The last two drives of a robot arm share one housing, and this is it. Their axes cross at the origin: one along y, one along z. Sizes in mm.

Both drives are alike: an 85 flange, a 71 spigot 16.5 long, eight M3 screws on a 78 circle that reach 5.5 in, and a tail 101 long behind the seat that ends in a 69 round board with plugs. One seats at y = -129, facing -y, with a 4 mm pin at x = 36, z = -14.9. The other seats at z = 154, facing +z, with its pin at x = -14.9, y = 36.

The forearm starts at y = -137 and leaves a round space of 99 about the y axis next to it. The tool end starts at z = 162. Each drive peaks at 101 N m, and the tool carries 12 kg. Plugs must be reachable on site. It works in coolant splash; every gram counts out here. 300 a year.

Two short barrels meeting at a right angle follow the drives closely and keep the weight down. I sand cast them in A356 round one core, with walls of about 4.5.

The barrel on z is 99 across and tapers to 94 at its mouth, which leaves 4 mm round the 86 bore. The one on y is 96, so it turns with 1.5 mm to spare in the forearm's 99 space. An 18 mm blend stiffens the inner corner, where the load bends the part most.

Both tails point at the outer corner, so I cut that corner off at 45° through the origin. One oval opening there, 70 by 104, reaches the plugs of both drives, needs only one cover and holds a core print. Its rim is 8 thick and takes seven M3 screws. A shallow mark beside the y joint shows its zero.

CAD program (build123d, mm):

```python
"""Wrist."""

import math
from collections import defaultdict
from dataclasses import dataclass
from build123d import *

SEAM5 = 136
SEAM6 = 161
CLOCK = (90, 90, 120, 135, 225, 0)  # how each cartridge is turned in its casting, where a dowel holds it
PITCH = {2: 0.4, 3: 0.5, 4: 0.7, 5: 0.8, 6: 1, 8: 1.25, 12: 1.75}
CORE = {2: 1.6, 3: 2.5, 4: 3.3, 5: 4.2, 6: 5, 8: 6.8}
HEAD = {2: 3.8, 3: 5.5, 4: 7, 5: 8.5, 6: 10, 8: 13, 12: 18}
TIGHT = 0.01
LEAD_IN = 0.5
WRIST_THREAD = 5.5
MARK_W, MARK_L, MARK_DEEP = 3, 9, 1  # zero marks
WRIST_R, WRIST_NOSE_R, WRIST_TAPER_FROM, NECK5_R, WRIST_BLEND = 49.5, 47, 105, 48, 18
WRIST_WALL, WRIST_RIM, WRIST_HOLE = 4.5, 8, (35, 52)
CAP_SCREWS = [(0, -59), *[(s * x, y) for x, y in ((30, -39), (39.5, 0), (33, 36)) for s in (-1, 1)]]
BEARING_W = 7
BEARING_SECTION = 6
JOINT_SEAL_SECTION = 2
SPIGOT = 2.5
HUB_OUT = 3
WEB = 12
AIR = 1.5
PLATE = 10
PLATE_LEDGE = 0.4
SLEEVE_WALL = 3
CARRIER_H = 12
CARRIER_FLOOR = 5
PAD_T = 0.5
BOARD_T = 1.6
SHIM_T = 0.2  # the friction shim under the flexspline's boss
KEEPER_ANGLE = 15
DOWEL_D = 4
DOWEL_IN = 6
DOWEL_SEAT = DOWEL_D - 2 * TIGHT
READER_T = 2
CODE_GAP = 0.8
CODE_SEAT = 1.5
LEAD = 4
STANDOFF_H = 6


@dataclass(frozen=True)
class Board:
    """A drive board, seen from behind the cartridge. Its sockets stand at (radius, bearing); the harness's are in the order power, supply, data."""

    name: str
    d: float
    bore: float
    pcd: float
    notch: float
    notch_w: float
    tube: tuple  # for the cables that go down the cable tube
    link: tuple  # for those that stay in the link
    motor: tuple
    brake: tuple
    encoder: tuple
    phases: tuple  # where the motor's leads end, along its socket
    power: float  # diameter of the power cable
    lay: float  # the three cables lie on this radius
    bearings: tuple  # and at these bearings, in the strain relief
    bundle: float
    anchor_t: float
    amps: float  # crest of the phase current that bridge and motor plug are held to

    holes = property(lambda b: ring(b.pcd / 2, 3, 30))
    anchor_top = property(lambda b: BOARD_T + STANDOFF_H + b.anchor_t)
    anchor_hole = property(lambda b: b.bore - 1)
    cables = property(lambda b: (b.power, LEAD, LEAD))
    lanes = property(lambda b: [polar(b.lay, bearing) for bearing in b.bearings])


SMALL_BOARD = Board("Small", d=69, bore=14, pcd=52, notch=17.5, notch_w=7, tube=((27.5, 296), (29.5, 330), (30, 58)), link=((27.5, 244), (29.5, 7), (30, 212)),
                    motor=(27, 178), brake=(23, 55), encoder=(15, 32), phases=(0,), power=LEAD, lay=2.7, bearings=(250, 10, 130), bundle=9.5, anchor_t=1.5, amps=15)


@dataclass(frozen=True)
class Drive:
    """One size of cartridge. z runs toward the output, from the face that seats on the casting."""

    name: str
    # strain wave cup set
    size: int
    ratio: int
    gear_od: float
    gear_w: float
    gear_pcd: float
    gear_n: int
    cup: float
    spigot: float
    cord: float
    boss_d: float
    boss_t: float
    boss_bore: float
    boss_pcd: float
    boss_n: int
    boss_bolt: int
    bolt: int
    # crossed roller bearing and its seat
    ring_od: float
    ring_w: float
    ring_pcd: float
    ring_n: int
    ring_spigot: float
    roller_d: float
    flange: float
    shelf: float
    pilot: float
    pilot_l: float
    sink: float
    # output
    hub_d: float
    hub_web: float
    out_pcd: float
    out_n: int
    out_bolt: int
    floor: float
    window: float
    # motor
    stator: float
    stack: float
    coil: float
    gap_d: float
    rotor_bore: float
    rim: float
    slots: int
    lead_r: float
    # shaft, tube, brake, board
    journal: float
    nose: float
    clip: tuple
    tail_bearing: tuple
    tube_bore: float
    tube_flange: float
    brake_d: float
    brake_l: float
    board: Board
    # screw lengths: mounting, keeper, spline, flexspline, output, brake
    lengths: tuple
    # data sheets: N m at the output and the gear's repeated peak; the motor's N m, rpm, A and peak N m; the brake's N m
    rated: float
    gear_peak: float
    motor: tuple
    hold: float
    # grams: circular spline, flexspline, wave generator; stack, windings, magnets; output bearing; brake
    grams: tuple

    peak = property(lambda d: round(d.rated * d.board.amps / d.motor[2]))  # at the board's current limit
    teeth_d = property(lambda d: 2.54 * d.size)
    stacked = property(lambda d: d.ring_pcd == d.gear_pcd)  # one circle of screws runs through bearing, gear and sleeve
    ring_z = property(lambda d: d.flange + d.stacked * (d.gear_w + d.cup + SHIM_T))
    ring_top = property(lambda d: d.ring_z + d.ring_w)
    ring_seat = property(lambda d: d.ring_top - d.bolt - 0.5)
    seal_z = property(lambda d: d.ring_seat - 3)
    out = property(lambda d: d.ring_top + HUB_OUT)
    boss_front = property(lambda d: d.ring_z - SHIM_T)
    gear_front = property(lambda d: d.boss_front - d.cup)
    gear_rear = property(lambda d: d.gear_front - d.gear_w)
    web_front = property(lambda d: d.gear_rear - SPIGOT - 0.5)
    web_rear = property(lambda d: d.web_front - WEB)
    stack_front = property(lambda d: d.web_rear - AIR - d.coil)
    stack_rear = property(lambda d: d.stack_front - d.stack)
    plate_front = property(lambda d: d.stack_rear - d.coil - AIR)
    plate_rear = property(lambda d: d.plate_front - PLATE)
    brake_rear = property(lambda d: d.plate_rear - d.brake_l)
    carrier_rear = property(lambda d: d.brake_rear - CARRIER_H)
    board_z = property(lambda d: d.carrier_rear - PAD_T)
    board_top = property(lambda d: d.board_z - BOARD_T)
    tube_end = property(lambda d: d.carrier_rear + 0.5)
    tube = property(lambda d: d.tail_bearing[0] + 1)
    sleeve_d = property(lambda d: d.stator + 2 * SLEEVE_WALL)
    plate_d = property(lambda d: d.stator + 2 * PLATE_LEDGE)
    bearing_d = property(lambda d: d.journal + 2 * BEARING_SECTION)
    tail = property(lambda d: d.journal - 1)
    shaft_bore = property(lambda d: d.tube + 2)
    brake_pcd = property(lambda d: d.brake_d - 8)
    reader_d = property(lambda d: d.tail + 19)
    reader_pcd = property(lambda d: d.tail + 13)
    notch = property(lambda d: d.reader_d / 2 - 4)
    lead_way = property(lambda d: d.board.notch_w)
    cup_wall = property(lambda d: round(0.012 * d.teeth_d, 1))
    race_z = property(lambda d: d.ring_z + d.ring_w / 2 - 1)
    roller = property(lambda d: d.roller_d / math.sqrt(2))
    race_moment = property(lambda d: round(0.0333 * d.roller_d * d.hub_d ** 2, -1))  # static, N m
    seal_seat = property(lambda d: d.ring_od + 2 * JOINT_SEAL_SECTION)
    out_thread = property(lambda d: d.lengths[4] - d.floor + 2.5)
    disc_r = property(lambda d: d.lead_r - d.lead_way / 2 - 3)
    boss_rear = property(lambda d: d.boss_front - d.boss_t)
    tube_top = property(lambda d: d.ring_z + 3)
    nose_end = property(lambda d: d.gear_front + d.clip[1] + 2.5)
    tail_start = property(lambda d: d.plate_front - BEARING_W - 1.5)
    reader_z = property(lambda d: d.carrier_rear + CARRIER_FLOOR)
    code_z = property(lambda d: d.reader_z + READER_T + CODE_GAP)
    code_step = property(lambda d: d.brake_rear - CODE_SEAT - CODE_GAP)
    back_r = property(lambda d: (d.out_pcd + HEAD[d.out_bolt]) / 2 + 1)
    mount_thread = property(lambda d: d.lengths[0] - d.ring_seat + 1.5)
    gear_thread = property(lambda d: d.lengths[2] - d.shelf - d.gear_w + 1.5)
    mount_holes = property(lambda d: ring(d.ring_pcd / 2, d.ring_n))
    keeper_holes = property(lambda d: ring(d.ring_pcd / 2, 2, KEEPER_ANGLE))
    gear_holes = property(lambda d: [] if d.stacked else ring(d.gear_pcd / 2, d.gear_n))
    boss_holes = property(lambda d: ring(d.boss_pcd / 2, d.boss_n))
    out_holes = property(lambda d: ring(d.out_pcd / 2, d.out_n))
    dowel_angle = property(lambda d: 180 / d.out_n)
    dowel_hole = property(lambda d: ring(d.out_pcd / 2, 1, d.dowel_angle))
    brake_holes = property(lambda d: ring(d.brake_pcd / 2, 3))
    reader_holes = property(lambda d: ring(d.reader_pcd / 2, 2, 30))

    def seat_dowel(self, clock=0):
        return ring(self.ring_pcd / 2, 1, clock + 90 + 180 / self.ring_n)


SMALL = Drive("Small", size=20, ratio=100, gear_od=70, gear_w=7.5, gear_pcd=62, gear_n=16, cup=21.3, spigot=54, cord=1, boss_d=32, boss_t=4.5, boss_bore=16, boss_pcd=24, boss_n=8, boss_bolt=4, bolt=3,
              ring_od=85, ring_w=13, ring_pcd=78, ring_n=8, ring_spigot=68, roller_d=5, flange=5, shelf=6.5, pilot=71, pilot_l=14, sink=7,
              hub_d=58, hub_web=5, out_pcd=48, out_n=8, out_bolt=4, floor=6, window=35,
              stator=60, stack=14, coil=4.5, gap_d=43, rotor_bore=33, rim=1.8, slots=18, lead_r=24.75,
              journal=25, nose=22, clip=(21, 1.2), tail_bearing=(15, 21), tube_bore=12.5, tube_flange=6, brake_d=60, brake_l=12, board=SMALL_BOARD,
              lengths=(20, 14, 20, 16, 12, 25), rated=52, gear_peak=105, motor=(0.7, 4000, 7.7, 2), hold=0.8, grams=(130, 56, 84, 95, 82, 69, 480, 180))


def ring(r, n, start=0):
    """n points on a circle."""
    return [(r * math.cos(a), r * math.sin(a)) for a in (math.radians(start + 360 * k / n) for k in range(n))]


def polar(r, angle):
    return ring(r, 1, angle)[0]


def along_y(x=0, y=0, z=0, way=1):
    return Plane((x, y, z), (1, 0, 0), (0, way, 0))


def lathe(profile, plane=Plane.XY):
    """A body of revolution about the plane's normal, from corners (r, z) or (r, z, corner radius)."""
    with BuildPart() as body:
        with BuildSketch(Plane(plane.origin, plane.x_dir, -plane.y_dir)):
            add(outline(profile))
        revolve(axis=Axis(plane.origin, plane.z_dir))
    return body.part


def outline(corners):
    """A flat shape from corners (x, y) or (x, y, corner radius)."""
    area = sum(a[0] * b[1] - a[1] * b[0] for a, b in zip(corners, [*corners[1:], corners[0]]))
    with BuildSketch() as shape:
        Polygon(*[c[:2] for c in (corners if area > 0 else corners[::-1])], align=None)
        for x, y, radius in (c for c in corners if len(c) > 2):
            fillet(shape.vertices().sort_by_distance((x, y, 0))[0], radius)
    return shape.sketch


def tube(outer, inner, z0, z1, plane=Plane.XY):
    return lathe([(inner / 2, z0), (outer / 2, z0), (outer / 2, z1), (inner / 2, z1)], plane)


def above(plane, reach=900):
    """All that lies on the plane's upper side."""
    return Solid.make_box(2 * reach, 2 * reach, reach, Plane(plane.from_local_coords((-reach, -reach, 0)), plane.x_dir, plane.z_dir))


def creases(part, test=lambda point: True):
    """The edges in which two faces meet at an angle."""
    sides = defaultdict(list)
    for face in part.faces():
        for edge in face.edges():
            sides[edge].append(face)
    return [e for e, f in sides.items() if len(f) == 2 and test(e @ 0.5) and f[0].normal_at(e @ 0.5).get_angle(f[1].normal_at(e @ 0.5)) > 4]


def drill_depth(m, thread):
    return thread + 1.5 * PITCH[m] + 0.3


def sink(tool, plane, points):
    """Cuts a tool's shape at each point of a plane, in the part being built."""
    with Locations(plane):
        with Locations(*points):
            add(tool, mode=Mode.SUBTRACT)


def drilled(plane, points, d, deep):
    sink(tube(d, 0, -deep, 0), plane, points)


def tapped(plane, points, m, thread):
    deep = drill_depth(m, thread)
    sink(lathe([(0, 0), (m / 2, 0), (m / 2, -thread), (CORE[m] / 2, -thread), (CORE[m] / 2, -deep), (0, -deep)]), plane, points)


def level(z, up=1):
    return Plane((0, 0, z), (1, 0, 0), (0, 0, up))


SEAT5 = along_y(0, SMALL.sink - SEAM5, 0, -1)
SEAT6 = level(SEAM6 - SMALL.sink)
CAP = Plane((0, 0, 0), (1, 0, 0), (0, 1, -1))
WRIST_MARK = Plane((0, -SEAM5, NECK5_R), (1, 0, 0), (0, 0, 1))


def housing_bore(d):
    """The turned-out form of the mouth that takes a cartridge."""
    r, p = d.ring_od / 2 + 0.5, d.pilot / 2
    return [(0, d.sink + 1), (r, d.sink + 1), (r, 0), (p + LEAD_IN, 0), (p, -LEAD_IN), (p, -d.pilot_l - 3), (0, -d.pilot_l - 3)]


def housing_mouth(d, seat, clock):
    add(lathe(housing_bore(d), seat), mode=Mode.SUBTRACT)
    tapped(seat, d.mount_holes, d.bolt, d.mount_thread)
    drilled(seat, d.seat_dowel(clock), DOWEL_SEAT, DOWEL_IN)


def housing_throat(d, r):
    """Corners of a cored room of radius r, from behind the seat's ring to its cored bore."""
    bore = d.pilot / 2 - 2
    return [(r, -d.pilot_l - 0.6 * (r - bore), 4), (bore, -d.pilot_l), (bore, 0)]


def wrist_skin(stock=0):
    with BuildPart() as skin:
        with BuildSketch(Plane.YZ):
            with BuildLine():
                Polyline((WRIST_NOSE_R, SEAM6), (WRIST_NOSE_R, SEAM6 + 9), (0, SEAM6 + 9), (0, -80), (WRIST_R, -80), (WRIST_R, WRIST_TAPER_FROM))
                TangentArc((WRIST_R, WRIST_TAPER_FROM), (WRIST_NOSE_R, SEAM6), tangent=(0, 1))
            make_face()
        revolve(axis=Axis.Z)
        add(tube(2 * NECK5_R, 0, 0, SEAM5 + 9, Plane((0, 0, 0), (0, 0, -1), (0, -1, 0))))
        fillet(creases(skin.part, lambda p: -WRIST_R - 0.1 < p.Y < 0 and abs(p.Z) < NECK5_R + 0.1), WRIST_BLEND)
        for face in (level(SEAM6), along_y(0, -SEAM5, 0, -1), CAP):
            add(above(face.offset(stock)), mode=Mode.SUBTRACT)
    return skin.part


def wrist_room():
    r5, r6 = NECK5_R - WRIST_WALL, WRIST_R - WRIST_WALL
    with BuildPart() as room:
        add(lathe([(0, -220), (r6, -220), (r6, WRIST_TAPER_FROM - SEAT6.origin.Z), *housing_throat(SMALL, r6 - 1), (0, 0)], SEAT6))
        add(lathe([(0, SEAT5.origin.Y), (r5, SEAT5.origin.Y), *housing_throat(SMALL, r5), (0, 0)], SEAT5))
        add(above(CAP.offset(-WRIST_RIM)), mode=Mode.SUBTRACT)
        with BuildSketch(CAP.offset(-WRIST_RIM - 3)):
            Ellipse(*WRIST_HOLE)
        extrude(amount=WRIST_RIM + 4)
        add(tube(SMALL.board.d + 4, 0, SMALL.board_z - 12, SMALL.plate_front, SEAT5))  # room for the board of the drive on y
    return room.part


with BuildPart() as wrist:
    add(wrist_skin())
    add(wrist_room(), mode=Mode.SUBTRACT)
    housing_mouth(SMALL, SEAT5, CLOCK[4])
    housing_mouth(SMALL, SEAT6, CLOCK[5])
    tapped(CAP, CAP_SCREWS, 3, WRIST_THREAD)
    with BuildSketch(WRIST_MARK.offset(-MARK_DEEP)):
        SlotOverall(2 * MARK_L, MARK_W, rotation=90)
    extrude(amount=3 * MARK_DEEP, mode=Mode.SUBTRACT)

result = wrist.part
```
